The back pad of a stool rocks through 12 degrees on a cross pin, many times a day. Please design that pin.

It passes through two steel ears, each 2.66 mm thick with a 6.3 mm hole, whose inner faces are 57.2 mm apart. Between them lies a steel tube, 56.4 mm long with a 6.5 mm bore, which is welded to the upright. The pin goes in from one side, after the pad has been put in place, and must not work its way out. Service people should be able to remove it with hand tools.

Count on a rough shove of 667 N against the pad, all of it across the pin. The covers on either side leave 80 mm, centred on the hinge. Indoor air, with some damp from cleaning. 20,000 a year.

Strength is no issue: 667 N shared by two sections of 28 mm² gives about 12 MPa. The holes decide the diameter, and 6 mm turns freely in both.

A head on one end and a spring clip on the other hold the pin, and the clip comes off with a screwdriver. The head is 10 mm across and 2.2 mm high, enough to cover the 6.3 mm hole. The groove, 5 mm across and 0.8 mm wide, suits a standard DIN 6799 clip. It starts 63.3 mm from the head; the ears measure 62.5 mm over their outsides, so the hinge can't bind. Another 2.2 mm of pin beyond the groove backs up the clip. Overall the pin is 68.5 mm long and fits between the covers.

At this volume it is cold-headed from C10C wire in one blow and the groove is rolled, so hardly any steel is wasted. Zinc plating, 8 µm, protects it from damp.

CAD program (OpenSCAD, mm):

```openscad
// Hinge pin.

$fn = 96;

HINGE_PIN_D = 6;
BRACKET_T = 2.66;
BRACKET_R = 2.8;
BRACKET_W = 51.6;

EAR_GAP = BRACKET_W + 2 * BRACKET_R;
PIN_GRIP = EAR_GAP + 2 * BRACKET_T + 0.8;
PIN_HEAD = [10, 2.2];
CLIP_GROOVE = [5, 0.8];  // groove for a DIN 6799 clip
PIN_TAIL = 3;
END_FILLET = 0.5;

d = HINGE_PIN_D;
grip = PIN_GRIP;
head = PIN_HEAD;
groove = CLIP_GROOVE;

r = d / 2;
across = head[0];
high = head[1];
root = groove[0];
wide = groove[1];

// Quarter arc, clockwise from the angle start
function quarter(centre, radius, start, steps = $fn / 4) = [
    for (i = [0 : steps])
        let (a = start - 90 * i / steps)
        centre + radius * [cos(a), sin(a)]
];

module hinge_pin() {
    rotate_extrude()
        polygon(concat(
            [[0, high]],
            quarter([across / 2 - END_FILLET, high - END_FILLET], END_FILLET, 90),
            [
                [across / 2, 0], [r, 0],
                [r, -grip], [root / 2, -grip],
                [root / 2, -grip - wide], [r, -grip - wide]
            ],
            quarter([r - END_FILLET, -grip - PIN_TAIL + END_FILLET], END_FILLET, 0),
            [[0, -grip - PIN_TAIL]]
        ));
}

hinge_pin();
```
